A toy spaceship has a wing on each side, which the child plugs in and can twist. Distances run outboard from the face of the hull's socket, in mm.
- Socket: 4.45 across at its face, tapering by 0.15 over 8.2 inward, then 3.6 across for another 6, then open behind, where fingers reach once the hull is pulled apart.
- The hull's rim, below the socket, stands 2.7 outboard; the wing must clear it at any twist.
- The top takes a printed sticker, 36 x 16, whose edges children shouldn't pick at.
- The tip may lie 48 out at most.
- A push of 2 N up or down at the tip must not break it.
- It holds its angle, yet comes out again by hand, many times.
- 400,000 a year.

The sticker sets the plate: a recess 0.2 mm deep shields the sticker's edges, and 1 mm of margin round the recess gives 38.6 x 18.6 mm, 1.2 mm thick. In a recess of 36 x 16 mm like the sticker, one laid slightly off climbs the wall and offers an edge to pick at. So the recess is 36.6 x 16.6 mm, which leaves 0.3 mm all round. The plate starts 3 mm out, so it passes the rim with 0.3 mm to spare when twisted upright, and droops 2.5 degrees.

It is moulded in ABS, parted through the stalk's axis and the middle of the plate, so no slide is needed.

Inside the hull a tapered 4.4 mm shank fills the socket's first 8.2 mm and takes the bending. Two prongs beyond it are moulded 0.3 mm wider than their hole, which gives friction. Their barbs catch behind the hole until they are pinched.

A rib 1.6 mm thick carries the stalk on under the plate for 24 mm. Halfway along it, 2 N x 26.6 mm = 53 N·mm on about 2.4 mm³ gives 22 MPa, against some 40 for ABS at yield.

The part in CadQuery (millimetres):

```python
"""Wing."""

import math
import cadquery as cq

WALL = 1.2
LEAD_IN = 0.3
CLOSE_PLAY = 0.05  # on each side, between the prongs' stems and their hole
SHANK_L, SHANK_TAPER = 8.2, 0.15  # the solid part of a turning peg, which bears its side loads
PRELOAD, SLIT_W = 0.3, 1.4  # two prongs are moulded so much wider than they sit, and give a hand joint its friction
PRONG_L, PRONG_FLAT, PRONG_PAD_L, BARB, BARB_LAND, BARB_L = 6, 0.8, 1, 0.45, 0.3, 1.4
WING_L, WING_W, WING_CORNER, WING_DROOP = 38.6, 18.6, 1.4, 2.5  # the label, 36 x 16, has 0.3 of room all round in its recess
WING_STALK_D = 3.8
WING_STALK_L = 3
WING_SHANK_D, WING_PEG_D = 4.4, 3.6  # the step between them stops the wing
WING_RIB_L, WING_RIB_T, WING_RIB_DROP = 24, 1.6, 2.8
LABEL_MARGIN, LABEL_DEPTH = 1, 0.2
WING_PLANE = cq.Plane(cq.Location((WING_STALK_L, 0, 0), (0, WING_DROOP, 0)))


def wing_outline(length, width, corner):
    """A rounded rectangle about the middle of the wing."""
    return cq.Sketch().push([(WING_L / 2, 0)]).rect(length, width).reset().vertices().fillet(corner)


def turning_peg(shank_d, hole_d):
    """A long tapered shank on z = 0, and two prongs beyond it. Their pads press in the hole's end, and their barbs catch behind it until they are pinched."""
    stem, pad_r, barb_r = hole_d / 2 - CLOSE_PLAY, (hole_d + PRELOAD) / 2, hole_d / 2 + BARB
    ledge = PRONG_L + 0.1
    prongs = (
        cq.Workplane("XZ", origin=(0, 0, SHANK_L))
        .polyline([(0, 0), (stem, 0), (stem, PRONG_L - 1.5 * PRONG_PAD_L), (pad_r, PRONG_L - PRONG_PAD_L), (pad_r, ledge), (barb_r, ledge),
                   (barb_r, ledge + BARB_LAND), (stem - 0.1, PRONG_L + BARB_L), (0, PRONG_L + BARB_L)])
        .close()
        .revolve(360, (0, 0, 0), (0, 1, 0))
    )
    flats = cq.Workplane("XY").box(hole_d - 2 * PRONG_FLAT, 2 * hole_d, 2 * (SHANK_L + PRONG_L), centered=(True, True, False))
    slit = (
        cq.Workplane("YZ", origin=(0, 0, SHANK_L + PRONG_L))
        .slot2D(2 * PRONG_L - 0.2, SLIT_W, 90)
        .extrude(hole_d, both=True)
    )
    shank = cq.Workplane(obj=cq.Solid.makeCone(shank_d / 2, (shank_d - SHANK_TAPER) / 2, SHANK_L))
    return prongs.intersect(flats).cut(slit).union(shank)


plate = (
    cq.Workplane(WING_PLANE)
    .placeSketch(wing_outline(WING_L, WING_W, WING_CORNER))
    .extrude(WALL / 2, both=True, taper=10)
)
recess = (
    cq.Workplane(WING_PLANE)
    .workplane(offset=WALL / 2)
    .placeSketch(wing_outline(WING_L - 2 * LABEL_MARGIN, WING_W - 2 * LABEL_MARGIN, WING_CORNER / 2))
    .extrude(-LABEL_DEPTH)
)

# the stalk runs on into the shell as a turning peg
r = WING_STALK_D / 2
stalk = (
    cq.Workplane("XY")
    .polyline([(0, 0), (WING_STALK_L + 0.9, 0), (WING_STALK_L + 0.9, 0.5), (WING_STALK_L, r - 0.2), (LEAD_IN, r), (0, WING_SHANK_D / 2)])
    .close()
    .revolve(360, (0, 0, 0), (1, 0, 0))
)
peg = turning_peg(WING_SHANK_D, WING_PEG_D).rotate((0, 0, 0), (0, 1, 0), -90)

# a rib under the plate carries the stalk on
end = WING_STALK_L + WING_RIB_L
sag = WING_RIB_L * math.tan(math.radians(WING_DROOP))
rib = (
    cq.Workplane("XZ")
    .polyline([(1, -WALL), (WING_STALK_L + 1, -WING_RIB_DROP), (end, -sag - WALL / 2 - 0.1), (end, -sag), (1, 0)])
    .close()
    .extrude(WING_RIB_T / 2, both=True)
)

result = plate.cut(recess).union(stalk).union(peg).union(rib)
```
